By hand, often with wet gloves, the user draws a cable plug onto the end of an underwater battery and holds it there. Design the part that does it.

Datum is the battery cap's flat end face.
- Ahead of it, the cap has an M62 x 1.5 outside thread, 8.85 mm long. The cap's 65 mm body begins 12 mm ahead.
- Behind it sits the plug's flange, 59.6 mm across and 3 mm thick, then the plug's body, 56 mm across.

Cap and plug are anodised aluminium. A key lines the plug up before the thread starts, so your part only pulls. Allow 500 N. Salt and sand get into the thread, and the joint may stay shut for weeks. Quantity: 300 a year.

Two aluminium threads with salt between them would seize, so the ring is acetal, which neither corrodes nor galls on the anodised cap.

It is 68 mm across and 16 mm long, from 11 mm ahead of the cap's face to 5 mm behind it. That stops 1 mm short of the cap's body, so the ring pulls the plug home before it can touch there. The knurled outside gives wet gloves a hold.

The M62 x 1.5 thread covers nearly all of the cap's. Behind it, a lip 2 mm thick closes in to 56.4 mm. It passes the plug's body with 0.2 mm a side and catches the flange on a ring 1.6 mm wide. At 500 N that ring sees 500/291 mm² = 1.7 MPa, little for acetal.

All of it is turned from bar, knurl and thread in one chucking, so they run true to each other.

The part in CadQuery (millimetres):

```python
"""Lock ring. Draws the plug onto the battery. z runs forward, and the cap's end face lies at z = -49. The knurl is not drawn."""

import cadquery as cq

CAP_L = 49
CAP_THREAD = 62

t = CAP_THREAD / 2

# (radius, z) points, revolved about z
ring = (
    cq.Workplane("XZ")
    .polyline([(t, -38), (33.5, -38), (34, -38.5), (34, -53.5), (33.5, -54), (28.2, -54), (28.2, -CAP_L - 3), (t + 0.25, -CAP_L - 3),
               (t + 0.25, 0.15 - CAP_L), (t, 0.15 - CAP_L)])
    .close()
    .revolve(360, (0, 0), (0, 1))
)

result = ring
```
